The camera of a drone hangs below a 2 mm plate and pans on a motor. This part joins the motor to the plate, shields it from rain and limits the pan.

Heights are measured down from the plate's underside, radii from the pan axis.
- Plate: a 13 mm hole on the axis for leads, and four 2.9 mm holes on a 32 mm circle.
- Motor: 42 mm across, 20 mm high, with four M2.5 threads on the same 32 mm circle in its upper face. Its lower, turning face must be at 23 mm.
- The turning arm's shoulder is at 47 mm. A rain lip 45 mm across stands on it, up to 43 mm.
- A lug on the arm, 13.6 mm wide, reaches out to a radius of 20.5 mm between 34 and 47 mm. At mid-pan it points forward, so the stop belongs at the rear.
- Pan stops at about 155 degrees to each side.
- Hanging load: 0.9 kg at 3 g, 26 N. The motor's peak is 0.15 N m.
- Quantity: 120 a year.

Everything here is round about one axis, so the part is a cup turned from 6061-T6 bar, bored from its mouth and anodised.

The roof is 3 mm thick, which puts the motor's face at 23 mm. Four screws pass plate and roof into the motor, so the 26 N goes straight through and doesn't load the cup's wall. That wall is 1.5 mm, 50 mm outside and 47 mm inside. It ends at 46 mm, 1 mm above the turning shoulder, and overlaps the rain lip by 3 mm with a 1 mm gap all round.

The pan stop is a screw through the wall, and 1.5 mm is too thin for a thread. A band inside, from 34 to 42 mm down, makes the wall 3 mm there: six turns of M3. Its bore of 44 mm still lets the 42 mm motor pass and clears the lug by 1.5 mm. An M3 x 6 screw reaches in to a radius of 19 mm and meets the lug. At peak torque that is 0.15 / 0.02 = 7.5 N.

The part in OpenSCAD (millimetres):

```openscad
// Neck. A band inside it holds the screw that stops the pan.
// z runs up from the centre of the camera's ball; the plate's underside is at NECK_TOP, z = 163. y points to the rear.

$fn = 180;
eps = 0.01;

CLEAR_2_5 = 2.9;  // clearance hole
BALL_Z = 153;
DAMPER_PLATE_Z = 316;
NECK_BAND = [44, 121, 129];  // inner diameter, low, high
NECK_D = 50;
NECK_LOW = 117;
NECK_WALL = 1.5;
NECK_TOP = DAMPER_PLATE_Z - BALL_Z;
NECK_ROOF = 3;
GM_BASE_PCD = 32;
SHAFT_WAY = 13;

// Puts children on a pitch circle.
module circle_of(pcd, count = 4, start = 45) {
    for (k = [0 : count - 1])
        rotate([0, 0, start + 360 * k / count])
            translate([pcd / 2, 0, 0])
                children();
}

// A hole that goes in from the origin, against the z axis.
module bore(d, depth) {
    translate([0, 0, -depth - eps])
        cylinder(d = d, h = depth + 2 * eps);
}

module body() {
    r = NECK_D / 2;
    inside = r - NECK_WALL;
    band = NECK_BAND[0];
    low = NECK_BAND[1];
    high = NECK_BAND[2];

    rotate_extrude()
        polygon([
            [SHAFT_WAY / 2, NECK_TOP],
            [r - 0.5, NECK_TOP],
            [r, NECK_TOP - 0.5],
            [r, NECK_LOW],
            [inside, NECK_LOW],
            [inside, low],
            [band / 2, low],
            [band / 2, high],
            [inside, high],
            [inside, NECK_TOP - NECK_ROOF],
            [SHAFT_WAY / 2, NECK_TOP - NECK_ROOF]
        ]);
}

module neck() {
    difference() {
        body();

        // base holes
        translate([0, 0, NECK_TOP])
            circle_of(GM_BASE_PCD)
                bore(CLEAR_2_5, NECK_ROOF);

        // pan stop
        translate([0, NECK_D / 2, (NECK_BAND[1] + NECK_BAND[2]) / 2])
            rotate([-90, 0, 0])
                bore(3, 5);
    }
}

neck();
```
